Behind the seat of a motion rig an upright post carries a crossbar, which two air cylinders push and pull. Heights are from the post's foot.

- The post stands on a 30 mm tube. Plates on its front and rear faces, 30 mm apart, hold it with close-fitting 9 mm shanks at 25, 75 and 125.
- The crossbar's underside is at 750. Similar plates join it with 7 mm shanks at 625, 675 and 725.
- The cylinders act at 765, 250 mm to each side. Each pushes with up to 1178 N and pulls with up to 990 N, one up and one down, and reverses. Of each force, 0.98 is vertical and 0.16 sideways, both sideways parts adding to the roll.
- Keep stress under half of yield.
- Indoors. One a year.

Roll governs. At the top foot bolt, 640 mm below the cylinders' eyes, the moment is (1178 + 990) × (0.98 × 250 + 0.16 × 640) ≈ 753 N m.

The plates' spacing fixes the depth at 30 mm. A square tube with a 4 mm wall has a modulus of 3.0 cm³, which gives 250 MPa against a 355 MPa yield: 72 MPa over the 178 MPa that half of yield allows. With a 1 mm wall it would see about 720 MPa and fail.

So the post is a 50 × 30 × 4 tube of the same steel, with the 50 mm side across the rig: its modulus of 6.7 cm³ brings the stress down to about 112 MPa.

All holes run front to rear on the centre line. In roll that is the neutral line, so they cost almost no strength. The six joint holes, 9 mm at the foot and 7 mm at the top, are reamed together with the plates, so the reversing load cannot work the joints loose. Seven 10 mm holes between them lighten the post slightly.

It is sawn to 750 mm, square at both ends, and drilled in a jig.

CAD program (OpenSCAD, mm):

```openscad
// Spine: the post, drawn lying down. x is the height from its foot, the holes run along y, front to rear, and the wide side lies along z.

$fn = 96;

TUBE = 30;
WALL = 4;
CORNER = 4;
PITCH = 50;
LIGHT_HOLE = 10;
// the H7 hole that is reamed for the ground shank of a fitted bolt, k6
FITTED_6 = 7;
FITTED_8 = 9;
SPINE = 750;
SPINE_WIDE = 50;  // across the rig, against roll; front to rear it is one TUBE deep
SPINE_HOLES = [225 : PITCH : 525];
GUSSET_COLUMN = [25, 75, 125];  // along the spine from its end
eps = 0.1;

// The inside of the tube.
module bore() {
    square([TUBE - 2 * WALL, SPINE_WIDE - 2 * WALL], center = true);
}

module section() {
    difference() {
        offset(r = CORNER)
            square([TUBE - 2 * CORNER, SPINE_WIDE - 2 * CORNER], center = true);
        bore();
    }
}

// Through both walls, front to rear.
module holes(places, d) {
    for (x = places)
        translate([x, 0, 0])
            rotate([90, 0, 0])
                cylinder(d = d, h = TUBE + 2 * eps, center = true);
}

difference() {
    rotate([90, 0, 90])
        linear_extrude(SPINE)
            section();
    holes(GUSSET_COLUMN, FITTED_8);
    holes([for (z = GUSSET_COLUMN) SPINE - z], FITTED_6);
    holes(SPINE_HOLES, LIGHT_HOLE);
}
```
